A ward robot waves but grips nothing. Its hand should be a plain, friendly ball that cannot pinch, and it also closes the arm.

The forearm ends in a flat face 60 mm across. From its centre a 12.7 mm tube stands out 2 mm, tapped M8 to a depth of 20 mm. The hand fastens there and must pull the arm's covers tight against the shoulder, so it may seat on the forearm's face only, never on the tube.

The wrist is 442 mm from the shoulder axis, and the arm's drive slips at 4 N m, so weight here costs dearly. Patients may pull on the hand with 100 N. It is wiped with disinfectant every day. We need 120 a year.

Weight leads. Solid, the ball would weigh about 190 g; as a 2.5 mm shell it weighs under 50. A closed hollow ball suits powder printing, so it is PA12, filled and painted.

The ball is 74 mm across, cut off where its section is 60 mm, so it runs straight into the forearm's edge. A 3 mm floor closes the cut and presses on the forearm.

In its middle is a boss 20 mm across and 19 mm long, with a 9 mm hole for a 12 mm long M8 insert. A stud from there into the tube lets the hand be screwed up until the stack is tight. The recess for the tube is 4 mm deep against the tube's 2, so the faces always meet first.

Three 10 mm holes in the floor let the loose powder out, and the forearm hides them.

The model, in CadQuery:

```python
"""Hand. The origin lies on the arm's axis, 399 above the forearm's end face; z points up the arm."""

import math
import cadquery as cq

WALL = 3
PRINT_WALL = 2.5
FOREARM_END = 399
WRIST_R = 30
HAND_R = 37
SPIGOT_PLAY = 0.25
HAND_AT = FOREARM_END + math.sqrt(HAND_R**2 - WRIST_R**2)
TUBE_D = 12.7
TUBE_END = 401
STUD_INSERT = 12
END_PLANE = cq.Plane(origin=(0, 0, -FOREARM_END))

hand = (
    cq.Workplane("XY")
    .sphere(HAND_R)
    .cut(cq.Workplane("XY").sphere(HAND_R - PRINT_WALL))
    .translate((0, 0, -HAND_AT))
    .cut(cq.Workplane(END_PLANE).box(3 * HAND_R, 3 * HAND_R, HAND_R, centered=(True, True, False)))
    .union(cq.Workplane(END_PLANE).circle(WRIST_R - 1).extrude(-WALL))
    .union(cq.Workplane(END_PLANE).circle(10).extrude(-(STUD_INSERT + 7)))
    .cut(cq.Workplane(END_PLANE).circle(TUBE_D / 2 + SPIGOT_PLAY).extrude(-(TUBE_END - FOREARM_END + 2)))
    .cut(cq.Workplane(END_PLANE).circle(4.5).extrude(-(STUD_INSERT + 7)))
    .cut(cq.Workplane(END_PLANE).polarArray(18, 0, 360, 3).circle(5).extrude(-WALL))
)

result = hand
```
